- Link between the shoulder and elbow of a 70 kg robot, standing to one side of both joints.
- Datum: shoulder axis on the robot's mid-plane; distances "out" run from that plane. The elbow axis is parallel, 900 away.
- Shoulder reducer: output face 128 out, Ø220, 12 M16 on Ø172, Ø8 pin at radius 86; its Ø250 case ends 120 out.
- Elbow reducer: output face 128 out, Ø170, 12 M12 on Ø122, pin at radius 61; its Ø194 case ends 120 out and its Ø238 flange 103 out, which narrows the room there.
- A Ø33 hose runs along the arm, 222 out, and must be protected.
- Four polyurethane buffers with M6 studs: 194 along at ±60, 106 out; 754 along at ±50, 121 out.
- Peak shoulder torque 9310 N m; about 1.6 kN beyond the elbow hangs on the mid-plane, so the arm also twists.
- Room: 89 to 310 out.
- Each reducer's grease leaves through the arm, by a plugged M10 × 1 port on the reducer's axis. A gauge sets each joint's zero by a Ø4 hole in the hub.
- 300 a year; tooling below €10,000; coolant.

The arm bends and twists, so its middle is a closed box; an open channel would twist far more. Ductile iron is used for stiffness, and a sand casting forms box, hubs and hose passage in one piece. A ring core shapes each hub's neck, because a plain pattern would lock in the sand: from the parting, 190 out, the neck widens by 24 mm in radius toward its reducer. Drafted the other way from the Ø206 hub, the elbow's neck would leave its skirt only 1 mm thick. The two core boxes count toward the €10,000.

The waist is 150 × 106 with 11 mm walls, 8 under a shallow flute. Its section modulus is about 160,000 mm³, so even the full 9310 N m gives under 60 MPa. The hose runs through the hollow beam and leaves by an open, ribbed dish at each hub. Two pads carry its clamps.

Each hub has a 32 mm floor with sunk screw heads. Twelve M16 at 100 kN each hold 12 × 100 × 0.15 × 0.086 = 15 kN m by friction, so the pin only sets the angle. A skirt round each reducer's case, Ø259 and Ø200 inside, keeps chips off the joint.

Both reducer seats are bored in one set-up, which makes the two axes parallel. Cast lugs carry the buffers.

CAD program (CadQuery, mm):

```python
"""Upper arm."""

import math
import cadquery as cq

UPPER_ARM = 900  # axis 2 to axis 3
DRAFT = 1.2  # on castings, which all part at right angles to y
DOWEL_D, DOWEL_LENGTH = 8, 20
MARK_D, MARK_DEEP = 4, 4  # mastering holes of axes 2 to 6
PITCHES = {3: 0.5, 4: 0.7, 5: 0.8, 6: 1, 8: 1.25, 10: 1.5, 12: 1.75, 16: 2}
CLEARANCE = {3: 3.4, 4: 4.5, 5: 5.5, 6: 6.6, 8: 9, 10: 11, 12: 13.5, 16: 17.5}
COUNTERBORE = {3: 6.5, 4: 8, 5: 9.5, 6: 11, 8: 14, 10: 18, 12: 20, 16: 26}


def facing(way, x=0, y=0, z=0):
    """A plane through the point whose normal is "+Y" to "-Z". It has the link's x as its own."""
    sign = 1 if way[0] == "+" else -1
    return cq.Plane((x, y, z), (1, 0, 0), (0, sign, 0) if way[1] == "Y" else (0, 0, sign))


def polar(r, angle, x=0, y=0):
    return x + r * math.cos(math.radians(angle)), y + r * math.sin(math.radians(angle))


def circle(d, count, start=0, spread=(0,)):
    """Points on a pitch circle; with spread, a group of them at each place."""
    return [polar(d / 2, start + 360 * k / count + more) for k in range(count) for more in spread]


def grid(xs, ys):
    return [(x, y) for x in xs for y in ys]


def both(v):
    return -v, v


class Bolts:
    """A pattern of screws. The joint face looks toward the heads, which bear grip above it."""

    def __init__(self, face, at, d, length, grip, sunk=0, fine=0, passage=0):
        self.face = face
        self.at = at
        self.d = d
        self.grip = grip
        self.sunk = sunk  # depth of the counterbore
        self.pitch = fine or PITCHES[d]  # fine: pitch, if not the coarse one
        self.thread = math.ceil(length - grip + 1.5 * self.pitch)
        self.drilled = passage or self.thread + 2 * self.pitch  # passage: depth to which the core hole runs on, for a grease port

    def places(self):
        return [cq.Plane(self.face.toWorldCoords((x, y, 0)), self.face.xDir, self.face.zDir) for x, y in self.at]


class Seat:
    """A machined bore or spot face. Its mouth lies on the plane and looks at the tool."""

    def __init__(self, mouth, d, depth, lead=0):
        self.mouth = mouth
        self.d = d
        self.depth = depth
        self.lead = lead  # lead-in chamfer; a bore that has one is a fit, H7


def turned(profile, at):
    """Points (radius, height) revolved about the plane's normal."""
    side = cq.Plane(at.origin, at.xDir, at.yDir * -1)
    return cq.Workplane(side).polyline(profile).close().revolve(360, (0, 0, 0), (0, 1, 0)).val()


def drawn(x0, x1, half, r, y0, y1, draft=DRAFT, edge=0):
    """A rounded rectangle in x and z, drawn from y0 to y1 as a pattern is: it narrows on the way."""
    m = r * (1 - math.sqrt(0.5))
    block = (
        cq.Workplane("XZ")
        .moveTo(x0, r - half)
        .threePointArc((x0 + m, m - half), (x0 + r, -half))
        .lineTo(x1 - r, -half)
        .threePointArc((x1 - m, m - half), (x1, r - half))
        .lineTo(x1, half - r)
        .threePointArc((x1 - m, half - m), (x1 - r, half))
        .lineTo(x0 + r, half)
        .threePointArc((x0 + m, half - m), (x0, half - r))
        .close()
        .extrude(abs(y1 - y0), taper=draft)
    )
    if edge:
        block = block.faces("<Y").edges().fillet(edge)
    if y1 > y0:
        block = block.mirror("XZ")
    return block.translate((0, y0, 0))


def bore(*seats):
    tools = []
    for s in seats:
        mouth = [(s.d / 2, -s.lead), (s.d / 2 + s.lead + 0.2, 0.2)] if s.lead else [(s.d / 2, 0.2)]
        tools.append(turned([(0, -s.depth), (s.d / 2, -s.depth), *mouth, (0, 0.2)], s.mouth))
    return cq.Workplane().newObject(tools)


def tap(*patterns):
    holes = []
    for b in patterns:
        r, core = b.d / 2, (b.d - b.pitch) / 2
        floor = [(0, -b.drilled - 0.36 * core), (core, -b.drilled), (core, -b.thread), (r, -b.thread)]
        holes += [turned([*floor, (r, 1), (0, 1)], place) for place in b.places()]
    return cq.Workplane().newObject(holes)


def zero_mark(face):
    """One of a joint's two mastering holes: the two pins of a gauge enter them when the axis stands at zero."""
    return cq.Workplane(obj=turned([(0, -MARK_DEEP - 0.3 * MARK_D), (MARK_D / 2, -MARK_DEEP), (MARK_D / 2, 2), (0, 2)], face))


def drill(*patterns):
    """Clearance holes and counterbores."""
    holes = []
    for b in patterns:
        r, head, top = CLEARANCE[b.d] / 2, COUNTERBORE[b.d] / 2, b.grip + b.sunk + 0.5
        profile = [(0, -0.5), (r, -0.5), (r, b.grip), (head, b.grip), (head, top), (0, top)]
        holes += [turned(profile, place) for place in b.places()]
    return cq.Workplane().newObject(holes)


def section(x, y0, y1, z0, z1, n, mid):
    """A superellipse across X: y0 to y1 wide at height mid, z0 to z1 high, both halves leaning in by the draft. n: 2 an ellipse, 6 nearly square."""
    y, half, edges = (y0 + y1) / 2, (y1 - y0) / 2, []
    for high in (z1 - mid, z0 - mid):
        lean = min(math.tan(math.radians(1.5)) * abs(high), 0.6 * half) * min(2 * (n - 2), 1)
        turns = [k * math.pi / 400 for k in range(401)]
        rise = [abs(math.sin(t)) ** (2 / n) if 0 < k < 400 else 0 for k, t in enumerate(turns)]
        fine = [cq.Vector(x, y + (half - lean * r) * math.copysign(abs(math.cos(t)) ** (2 / n), math.cos(t)), mid + high * r) for t, r in zip(turns, rise)]
        run = [0]
        for a, b in zip(fine, fine[1:]):
            run.append(run[-1] + (b - a).Length)
        points = [fine[0]]
        for k in range(1, 10):
            s = run[-1] * k / 10
            i = sum(v <= s for v in run) - 1
            points.append(fine[i] + (fine[i + 1] - fine[i]) * ((s - run[i]) / (run[i + 1] - run[i])))
        points.append(fine[-1])
        ways = [cq.Vector(0, -lean, way * high).normalized() * (run[-1] / 10) for way in (1, -1)]
        edges.append(cq.Edge.makeSpline(points, tangents=ways, parameters=list(range(11)), scale=False))
    return cq.Wire.assembleEdges(edges)


def even(rows, count):
    """Rows at even steps, on curves that pass through the given ones and never overshoot them."""
    steps = [math.hypot(b[0] - a[0], max(abs(v - u) for u, v in zip(a[1:3], b[1:3]))) for a, b in zip(rows, rows[1:])]
    rates = [[(v - u) / h for u, v in zip(a, b)] for a, b, h in zip(rows, rows[1:], steps)]
    slopes = [rates[0], *([2 * p * q / (p + q) if p * q > 0 else 0 for p, q in zip(a, b)] for a, b in zip(rates, rates[1:])), rates[-1]]
    out = []
    for i in range(count):
        s, k = i * sum(steps) / (count - 1), 0
        while k < len(steps) - 1 and s > steps[k]:
            s, k = s - steps[k], k + 1
        t, h = s / steps[k], steps[k]
        out.append([(1 + 2 * t) * (1 - t) ** 2 * a + t * (1 - t) ** 2 * h * p + t * t * (3 - 2 * t) * b + t * t * (t - 1) * h * q for a, b, p, q in zip(rows[k], rows[k + 1], slopes[k], slopes[k + 1])])
    return out


def body(rows, count, wall=0, mid=0):
    """A smooth solid along x through rows (x, y0, y1, z0, z1, n) in the XZ plane's frame; with wall, the room inside it."""
    rows = [(x, y0 + wall, y1 - wall, z0 + wall, z1 - wall, n) for x, y0, y1, z0, z1, n in rows]
    place = cq.Plane.named("XZ").location
    return cq.Workplane(obj=cq.Solid.makeLoft([section(*row, mid).moved(place) for row in even(rows, count)]))


class Reducer:
    """Cycloidal unit on its own main bearings, as its output face meets the arm."""

    def __init__(self, carrier, out_bolts, dowel):
        self.carrier = carrier  # diameter
        self.out_bolts = out_bolts
        self.dowel = dowel  # clocks the link on the output face


OUTPUT_Y = -128
R2_ON_ARM = facing("-Y", y=OUTPUT_Y)
R3_ON_ARM = facing("-Y", UPPER_ARM, OUTPUT_Y)
REDUCER_2 = Reducer(220, Bolts(R2_ON_ARM, circle(172, 3, 0, (-33, -11, 11, 33)), 16, 40, 15, 17), polar(86, 60))
REDUCER_3 = Reducer(170, Bolts(R3_ON_ARM, circle(122, 3, 60, (-33, -11, 11, 33)), 12, 40, 19, 13), (61, 0))

LUG_2, LUG_3 = (194, 60), (146, 50)  # stop lugs on the upper arm: from the axis, half width
BUFFER_D = 25
BUFFER_2_Y = -106
BUFFER_3_Y = -121
BUFFER_LAND = BUFFER_D / 2 + 2  # from a buffer's middle to the edges of its lug
ARM_PARTING, ARM_WALL = 190, 11  # like all heights of the arm, measured outward from the robot's middle plane
HUB_2_R, HUB_3_R = 143, 103
ARM_BEAM = [(0, HUB_2_R, 168, 232, 4.5), (60, 136, 164, 247, 4.5), (128, 121, 162, 261, 4.5), (185, 109, 162, 269, 4.5), (250, 98, 165, 273, 4.5), (310, 89, 168, 275, 4.3), (380, 82, 170, 276, 4.2),
            (450, 78, 170, 277, 4.2), (560, 75, 170, 276, 4.2), (680, 76, 168, 272, 4.2), (760, 82, 165, 264, 4.4), (830, 94, 164, 249, 4.5), (UPPER_ARM, HUB_3_R, 168, 230, 4.5)]
ARM_TIP = (178, 202)
ARM_SPAN, ARM_MOUTH = (95, 835), 90  # ends of the hollow, and its greatest half width with the wall
DISH_FLOOR, DISH_TOP, RIB_TOP = 160, 290, 207
# Each hub's neck widens from the parting toward its reducer, so a ring core shapes it
HUBS = [(0, [(134, 186), (137, 150), (146, 118), (158, 96), (158, 90)], 259, (110, 30, 160, 137), 60, (85, 28)),
        (UPPER_ARM, [(95, 186), (99, 155), (109, 128), (119, 110), (119, 105)], 200, (80, -36, 136, 99), 0, (80, 22))]
ARM_PADS, ARM_PAD_TOP = (235, 678), 285
PAD_RAMP, PAD_RAMP_FALL = 36, 24  # the upper pad runs out into the beam: length, angle
CLAMP_TOP = 250
ARM_PAD_BOLTS = Bolts(facing("-Y", y=-CLAMP_TOP), grid(ARM_PADS, both(16)), 5, 40, 27, 8)
ARM_SCOOP = [(262, 8, 274), (330, 26, 273), (450, 30, 274), (570, 26, 273), (652, 8, 274)]  # shallow flute between the pads: along, half width, floor
ARM_SEATS = [seat for (x, neck, skirt, *_), unit in zip(HUBS, (REDUCER_2, REDUCER_3))
             for seat in (Seat(facing("+Y", x, -neck[-1][1]), skirt, -OUTPUT_Y - 4 - neck[-1][1]),
                          Seat(facing("+Y", x, OUTPUT_Y + 4), unit.carrier, 4, 1),
                          Seat(facing("+Y", x + unit.dowel[0], OUTPUT_Y, unit.dowel[1]), DOWEL_D, DOWEL_LENGTH / 2 + 2))]
LUGS = [(*LUG_2, BUFFER_2_Y), (UPPER_ARM - LUG_3[0], LUG_3[1], BUFFER_3_Y)]
BUFFER_STUDS = [Bolts(facing(way, x, y, side * half), [(0, 0)], 6, 12, 0) for x, half, y in LUGS for way, side in (("+Z", 1), ("-Z", -1))]
ARM_PORTS = Bolts(facing("-Y", y=-RIB_TOP), [(x, 0) for x, *_ in HUBS], 10, 10, 0, fine=1, passage=RIB_TOP + OUTPUT_Y + 1)  # in the middle of each dish, under the hose
ARM_MARKS = [facing("+Z", x, -neck[-2][1] - 1, neck[-2][0]) for x, neck, *_ in HUBS]


def arm_rows():
    """The beam, closed at each end by its hub's half circle."""
    rows = [(x, -half, half, inner, outer, n) for x, half, inner, outer, n in ARM_BEAM]

    def end(row, way):
        return [(row[0] + way * row[2] * math.cos(t), -row[2] * math.sin(t), row[2] * math.sin(t), *(v + (tip - v) * math.cos(t) for v, tip in zip(row[3:5], ARM_TIP)), row[5])
                for t in map(math.radians, range(8, 90, 10))]

    return end(rows[0], -1) + rows + end(rows[-1], 1)[::-1]


def arm_skin():
    """The upper arm as cast, without its hollow, dishes and seats."""
    skin = body(arm_rows(), 40, mid=ARM_PARTING)
    skin = skin.cut(body([(x, -half - 14, half + 14, floor, floor + 24, 2) for x, half, floor in ARM_SCOOP], 7, mid=286))
    for x, neck, *_ in HUBS:
        skin = skin.union(
            cq.Workplane(facing("-Z", x))
            .moveTo(*neck[0])
            .spline(neck[1:-1], includeCurrent=True)
            .lineTo(*neck[-1])
            .lineTo(0, neck[-1][1])
            .lineTo(0, neck[0][1])
            .close()
            .revolve(360, (0, 0, 0), (0, 1, 0))
        )
    for x, ramp in zip(ARM_PADS, (0, PAD_RAMP)):
        pad = drawn(x - 14 - ramp, x + 14, 29, 6, -ARM_PAD_TOP + 20, -ARM_PAD_TOP, 5, 2)
        if ramp:
            start, run = x - 12, ramp + 14
            fall = run * math.tan(math.radians(PAD_RAMP_FALL))
            pad = pad.cut(
                cq.Workplane("XY")
                .polyline([(start, -ARM_PAD_TOP), (start - run, -ARM_PAD_TOP + fall), (start - run, -ARM_PAD_TOP - 5), (start, -ARM_PAD_TOP - 5)])
                .close()
                .extrude(40, both=True)
            )
        skin = skin.union(pad)
    for x, half, y in LUGS:
        lean = (ARM_PARTING + y - 18) * math.tan(math.radians(DRAFT))
        skin = skin.union(drawn(x - BUFFER_LAND - 2, x + BUFFER_LAND + 2, half + lean, 2, -ARM_PARTING + 8, y + BUFFER_LAND, edge=1.5))
    return skin


def arm_room():
    """The hollow beam and the two ribbed dishes that it opens into."""
    rows = [(x, -min(half, ARM_MOUTH), min(half, ARM_MOUTH), inner, outer, n) for x, half, inner, outer, n in ARM_BEAM[3:-2]]
    room = body([(ARM_SPAN[0], -ARM_MOUTH + 20, ARM_MOUTH - 20, *rows[0][3:]), *rows, (ARM_SPAN[1], -66, 66, *rows[-1][3:])], 11, ARM_WALL, ARM_PARTING + 12)
    for x in ARM_PADS:
        room = room.cut(drawn(x - 16, x + 16, 30, 5, -ARM_PAD_TOP, -CLAMP_TOP, 3))
    for x, _, _, (floor, shift, length, width), first, (reach, boss) in HUBS:
        dish = (
            cq.Workplane("XZ", origin=(x, -DISH_FLOOR, 0))
            .circle(floor)
            .workplane(offset=DISH_TOP - DISH_FLOOR)
            .center(shift, 0)
            .ellipse(length, width)
            .loft()
        )
        foot, high = (x, -DISH_FLOOR + 1, 0), RIB_TOP - DISH_FLOOR + 1
        ribs = cq.Workplane("XZ", origin=foot).circle(boss * 0.8).extrude(high)
        rib = (
            cq.Workplane("XZ", origin=foot).moveTo(reach, 0).rect(2 * reach, 11).extrude(high)
            .union(cq.Workplane("XZ", origin=foot).moveTo(reach, 0).circle(boss / 2).extrude(high))
        )
        for k in range(3):
            ribs = ribs.union(rib.rotate((x, 0, 0), (x, -1, 0), first + 120 * k))
        room = room.union(dish.cut(ribs))
    return room


arm = (
    arm_skin()
    .cut(arm_room())
    .cut(bore(*ARM_SEATS))
    .cut(drill(REDUCER_2.out_bolts, REDUCER_3.out_bolts, ARM_PAD_BOLTS))
    .cut(tap(*BUFFER_STUDS, ARM_PORTS))
)
for mark in ARM_MARKS:
    arm = arm.cut(zero_mark(mark))

result = arm
```
